In a laboratory detector each of two diffraction gratings swings through 38° on an upright shaft to select a wavelength, so 2,000 shafts are needed a year. With heights in mm from the underside of the housing, the shaft turns in two ball bearings of 6 mm bore, whose inner rings, 9.6 across, lie at −1 to 4 and 9 to 14, while the fixed outer rings are 15 across and also end at 14; there is free room below. It carries a toothed sector 3 thick with a 6 mm bore and its underside at 18.5, and on that a grating bracket with a solid foot 2.5 thick, both with 3.4 mm holes 6 ahead of the axis and 6 to either side; a spring pulls on the sector with about 5 N at a radius of 19, and play or lean would shift the wavelength or the image.

Bearing seats, shoulder and table must share one axis, so the shaft is turned. Stainless 303 cuts cleanly and does not rust in laboratory air.

The journal is 5.97 mm in diameter. It slides into both bearings, and retaining compound fills the 0.03 mm. An 8 mm shoulder rests on the upper inner ring alone and holds the table 1.5 mm above the fixed outer ring. Below, the journal stops 0.5 mm short of the lower ring's end. A lock nut on the M5 thread therefore presses on the ring and takes out the bearings' play. A relief groove lets the thread run out.

The table is 24 mm across and 3 mm thick, with two M3 threads that clamp sector and bracket together. It leaves 2 mm of metal outside each thread. A short spigot centres the sector and ends 0.3 mm below its top face, so the bracket's solid foot lies flat on the sector.

The model, in OpenSCAD:

```openscad
// Grating shaft.

$fn = 96;
eps = 0.01;

SIDES = [-1, 1];
BOSS_H = 13;
BEARING = [6, 13, 5];
TABLE_Z = 15.5;
SECTOR_Z = 18.5;
SECTOR_T = 3;
TABLE_HOLES = [for (s = SIDES) [6, s * 6]];

SHAFT_END = -8;
SHAFT_RELIEF = [-2, -0.5];
SHAFT_TOP = SECTOR_Z + SECTOR_T - 0.3;
TABLE_R = 12;
JOURNAL_R = BEARING[0] / 2 - 0.015;

// (radius, z) corners
SHAFT_PROFILE = [
    [0, SHAFT_END],
    [2, SHAFT_END],
    [2.5, SHAFT_END + 0.5],
    [2.5, SHAFT_RELIEF[0]],
    [2, SHAFT_RELIEF[0]],
    [2, SHAFT_RELIEF[1]],
    [JOURNAL_R, SHAFT_RELIEF[1]],
    [JOURNAL_R, BOSS_H + 1],
    [4, BOSS_H + 1],
    [4, TABLE_Z],
    [TABLE_R, TABLE_Z],
    [TABLE_R, SECTOR_Z],
    [JOURNAL_R, SECTOR_Z],
    [JOURNAL_R, SHAFT_TOP],
    [0, SHAFT_TOP]
];

module holes(points, d, depth) {
    for (p = points)
        translate([p[0], p[1], -eps])
            cylinder(d = d, h = depth + 2 * eps);
}

difference() {
    rotate_extrude()
        polygon(SHAFT_PROFILE);
    translate([0, 0, TABLE_Z])
        holes(TABLE_HOLES, 3, SECTOR_Z - TABLE_Z);
}
```
